This is the rear landing leg of a three-rotor camera drone, 100 a year, and it takes 58 N upward at its foot. Its 3 mm pivot pin lies 73.5 mm above flat ground, under a level boom; from there, x aft and z up, the bracket's lug is 12.8 mm wide and reaches 12.2 mm from the pivot, and a stop face lies 5.5 above. The leg must fold 47 degrees, forward and up until it lies along the boom, and rest on that face at both ends. When it is open, a spring strut 8 mm across pushes with 67 N on a 2 mm cross pin at (-15.6, -25.5), and a lock button on the right side stands at (7.2, -4.2), with a collar 4 mm across and 1.5 long and a release stem of 2 mm.

A slope of 45 degrees forward lets the 47 degree fold bring the leg level under the boom. The foot then touches down 63 mm ahead of the pivot, which gives 58 N x 63 mm = 3.7 N m at the pivot. I mill it from 7075-T6 bar and anodise it.

Two 1.5 mm cheeks, matched to the button's collar, straddle the lug with 13 mm between them. The web behind them is 1.2 mm thick and starts 12.3 mm from the pivot, just clear of the lug. One cheek has a 4 mm hole for each position, joined by a 2.2 mm slot for the stem.

The cheeks run on down the blade as ribs, 5 mm high overall at first and 3 at the foot. Where they begin, the moment is 58 N x 42 mm = 2.4 N m, and the ribbed section sees about 140 MPa. The bare web would see over 600 and yield.

The foot curls on a 20 mm radius, so it slides instead of digging in.

The part in OpenSCAD (millimetres):

```openscad
// Tail leg.

$fn = 96;
eps = 0.01;

ARM_W = 48;
BOOM_Z = 105.5;
BOOM_LOW = BOOM_Z - ARM_W / 2;
LEG_DROP = 8;
LEG_SLOPE = 45;
LEG_FOLD = 47;
LEG_W = 16;
LEG_T = 1.2;
LEG_BACK = 13.5;
FOOT_R = 20;
FOOT_TOE = 1.5;
LEG_RIB = [5, 3];  // the cheeks run on down the blade as ribs, so high at each end
FOOT_T = 2;  // at its toe
CHEEK_X = [-10.6, 41];
CHEEK_T = 1.5;
LEG_SLOT = [27, 5, 2.6];  // x, length, width
BRACKET_T = 2.5;
LEG_PIN_D = 3;
STRUT_PIN_D = 2;
STRUT_FOOT = [-15.6, -25.5];
BUTTON_AT = [7.2, -4.2];
BUTTON_HOLE = 4;
BUTTON_SLOT = 2.2;
CHEEK_Y = LEG_W / 2 - CHEEK_T;

function polar(r, degrees) = r * [cos(degrees), sin(degrees)];
function turned(p, degrees) = polar(norm(p), atan2(p[1], p[0]) + degrees);
function unit(v) = v / norm(v);

// The shorter arc about a centre, as points from one end to the other.
function arc(centre, from, to) =
    let (
        a = from - centre,
        b = to - centre,
        first = atan2(a[1], a[0]),
        sweep = (atan2(b[1], b[0]) - first + 540) % 360 - 180,
        steps = ceil(abs(sweep) * $fn / 360)
    )
    [for (i = [0 : steps]) centre + polar(norm(a), first + sweep * i / steps)];

// An arc between two points, which bulges to the left of its way, or to the right if r is negative.
function radius_arc(from, to, r) =
    let (
        half = (to - from) / 2,
        left = unit([-half[1], half[0]]),
        centre = from + half - sign(r) * left * sqrt(r * r - half * half)
    )
    arc(centre, from, to);

// The rounded corner at p, between its neighbours a and b.
function fillet(a, p, b, r) =
    let (
        u = unit(a - p),
        v = unit(b - p),
        half = acos(u * v) / 2
    )
    arc(p + unit(u + v) * r / sin(half), p + u * r / tan(half), p + v * r / tan(half));

// A point beside the pivot, in the leg's own frame: x down the blade, z off its inner face.
function on_leg(p) =
    let (c = cos(LEG_SLOPE), s = sin(LEG_SLOPE))
    [-p[0] * c - p[1] * s, -p[0] * s + p[1] * c];

// From the pivot to the start of the curl, for a foot that stands so far under the pivot.
function blade_length(height) =
    (height - FOOT_R + (FOOT_R - LEG_BACK) * cos(LEG_SLOPE)) / sin(LEG_SLOPE);

// Where the button stands in the cheek: share is 0 with the leg open, 1 with it folded.
function lock_hole(share) = on_leg(turned(BUTTON_AT, LEG_FOLD * share));

TAIL_LEG_H = BOOM_LOW - LEG_DROP;

// A leg from the side. Its heel stops it open, and its shoulder stops it folded.
module leg_side(height) {
    length = blade_length(height);
    stop = LEG_DROP - BRACKET_T;
    rib_start = [CHEEK_X[1], LEG_RIB[0] - LEG_BACK];
    rib_end = [length, LEG_RIB[1] - LEG_BACK];
    shoulder = on_leg(turned([-6, stop], LEG_FOLD));
    crest = on_leg([-2.2, stop - 0.4]);
    heel = [CHEEK_X[0], CHEEK_X[0] + stop * sqrt(2)];
    back_start = [CHEEK_X[0], -LEG_BACK];
    back_end = [length, -LEG_BACK];
    centre = [length, FOOT_R - LEG_BACK];
    sole = centre + polar(FOOT_R, LEG_SLOPE - 90);
    top = centre + polar(FOOT_R - FOOT_T, LEG_SLOPE - 90);
    toe = polar(FOOT_TOE, LEG_SLOPE);

    polygon(concat(
        fillet(rib_end, rib_start, shoulder, 8),
        [shoulder],
        fillet(shoulder, crest, heel, 5),
        [heel],
        fillet(heel, back_start, back_end, 7),
        radius_arc(back_end, sole, -FOOT_R),
        [sole + toe, top + toe],
        radius_arc(top, rib_end, FOOT_R - FOOT_T)
    ));
}

// A hole for the button's collar at each end of a slot for its stem.
module lock_slot() {
    open = lock_hole(0);
    folded = lock_hole(1);
    outer = 1 + BUTTON_SLOT / 2 / norm(BUTTON_AT);
    inner = 1 - BUTTON_SLOT / 2 / norm(BUTTON_AT);

    polygon(concat(
        arc([0, 0], open * outer, folded * outer),
        arc([0, 0], folded * inner, open * inner)
    ));
    for (at = [open, folded])
        translate(at)
            circle(d = BUTTON_HOLE);
}

// The hollow between cheeks and ribs, which ends where the foot curls.
module leg_channel(height) {
    start = CHEEK_X[0] - 11;
    end = blade_length(height) - 1;
    r = 4.5;

    translate([start + r, -CHEEK_Y + r])
        offset(r = r)
            square([end - start - 2 * r, 2 * (CHEEK_Y - r)]);
}

module blade_slot() {
    for (side = [-1, 1])
        translate([LEG_SLOT[0] + side * (LEG_SLOT[1] - LEG_SLOT[2]) / 2, 0])
            circle(d = LEG_SLOT[2]);
    square_length = LEG_SLOT[1] - LEG_SLOT[2];
    translate([LEG_SLOT[0], 0])
        square([square_length, LEG_SLOT[2]], center = true);
}

module pin_hole(at, d) {
    translate([at[0], 0, at[1]])
        rotate([90, 0, 0])
            cylinder(d = d, h = 2 * LEG_W, center = true);
}

difference() {
    rotate([90, 0, 0])
        linear_extrude(LEG_W, center = true)
            leg_side(TAIL_LEG_H);

    translate([0, 0, LEG_T - LEG_BACK])
        linear_extrude(30)
            leg_channel(TAIL_LEG_H);

    translate([0, 0, -LEG_BACK - eps])
        linear_extrude(LEG_T + 2 * eps)
            blade_slot();

    pin_hole([0, 0], LEG_PIN_D);
    pin_hole(on_leg(STRUT_FOOT), STRUT_PIN_D);

    translate([0, -CHEEK_Y + eps, 0])
        rotate([90, 0, 0])
            linear_extrude(CHEEK_T + 2 * eps)
                lock_slot();
}
```
